A fast motor spins the spray disc of a crop-spraying drone at up to 14,000 rpm. This part closes the top of the motor's barrel, holds the upper bearing, and hangs the whole head on its stalk.

Datum: the barrel's top rim; heights from there.

- Barrel: 62 mm outside, bore 50.04. Four M3 threads on a 56 mm circle.
- Bearing: 22 mm across, 7 high, from 8 to 1 mm below the rim. It must slide, pushed down by a wave washer that needs 1.2 mm and gives 30 N.
- O-ring, 46.8 x 2 mm, seals the bore.
- Stalk: tube with a 22 mm bore and 25 mm outside, lower end 9 mm above the rim. An M4 bolt crosses it 22 mm above the rim.
- Motor lead: a 7 mm plugged hole, 18 mm from the axis, square to the bolt.
- Chemicals, hosing down. 400 a year.

At 14,000 rpm the upper bearing must line up with the barrel, so its seat and the spigot that centres the cap are turned in one chucking. The part is round throughout, which makes it a lathe job in 6061-T6, anodised.

The spigot is 49.96 mm across and 8 mm deep, with a groove 2.5 mm wide for the O-ring. The bearing's seat is 22.02 mm, just free enough for the outer ring to slide, and 8.2 mm deep: 7 for the bearing and 1.2 for the wave washer.

A 4 mm flange takes the four screws. Above it a cone sheds water and leads up to the stalk's end. A solid stem, 21.8 mm across and 24 long, goes into the tube, so the cross bolt cannot crush it.

The lead's hole comes out on the cone, beside the stalk. There it can be plugged and inspected, and the stem stays solid.

The model, in OpenSCAD:

```openscad
// Atomizer cap. Z points up the stalk, and the barrel's top rim lies at Z = 55.

$fn = 96;
eps = 0.01;

function polar(radius, angles) = [for (a = angles) radius * [cos(a), sin(a)]];

CLEAR_3 = 3.4;
CLEAR_4 = 4.5;
BARREL_D = 62;
BARREL_HIGH = 55;
STALK_FROM = 64;
STALK_BOLTS = [77, 166];
SPIN_HIGH = 47;
WAVE_GAP = 1.2;
// Each point is [r, z], or [r, z, chamfer].
BARREL_CAP_PROFILE = [
    [0, SPIN_HIGH + 10],
    [8, SPIN_HIGH + 10],
    [8, SPIN_HIGH + 7 + WAVE_GAP],
    [11.01, SPIN_HIGH + 7 + WAVE_GAP],
    [11.01, SPIN_HIGH, 0.4],
    [24.98, SPIN_HIGH, 0.5],
    [24.98, 49.5],
    [23.4, 49.5],
    [23.4, 52],
    [24.98, 52],
    [24.98, BARREL_HIGH],
    [BARREL_D / 2, BARREL_HIGH],
    [BARREL_D / 2, BARREL_HIGH + 4, 0.5],
    [22, BARREL_HIGH + 4],
    [14, STALK_FROM],
    [10.9, STALK_FROM],
    [10.9, STALK_FROM + 24, 1],
    [0, STALK_FROM + 24]
];
BARREL_SCREWS = polar(28, [45, 135, 225, 315]);
LEAD_HOLE = [18, 0];
LEAD_HOLE_D = 7;

function xy(p) = [p[0], p[1]];

function toward(from, to, distance) =
    from + (to - from) / norm(to - from) * distance;

// The profile's points with its chamfers cut.
function corners(profile) =
    let (n = len(profile))
    [for (k = [0 : n - 1])
        let (p = profile[k])
        each len(p) == 2
            ? [p]
            : [for (e = [profile[(k + n - 1) % n], profile[(k + 1) % n]])
                toward(xy(p), xy(e), p[2])]];

// The cross bolt runs along Y, square to the lead's hole, which lies on X.
module stalk_bolt(z) {
    translate([0, 0, z])
        rotate([90, 0, 0])
            cylinder(d = CLEAR_4, h = 40, center = true);
}

module cap() {
    difference() {
        rotate_extrude()
            polygon(corners(BARREL_CAP_PROFILE));

        for (p = BARREL_SCREWS)
            translate([p[0], p[1], BARREL_HIGH - eps])
                cylinder(d = CLEAR_3, h = 4 + 2 * eps);

        translate([LEAD_HOLE[0], LEAD_HOLE[1], SPIN_HIGH - eps])
            cylinder(d = LEAD_HOLE_D, h = STALK_FROM - SPIN_HIGH + 2 * eps);

        stalk_bolt(STALK_BOLTS[0]);
    }
}

cap();
```
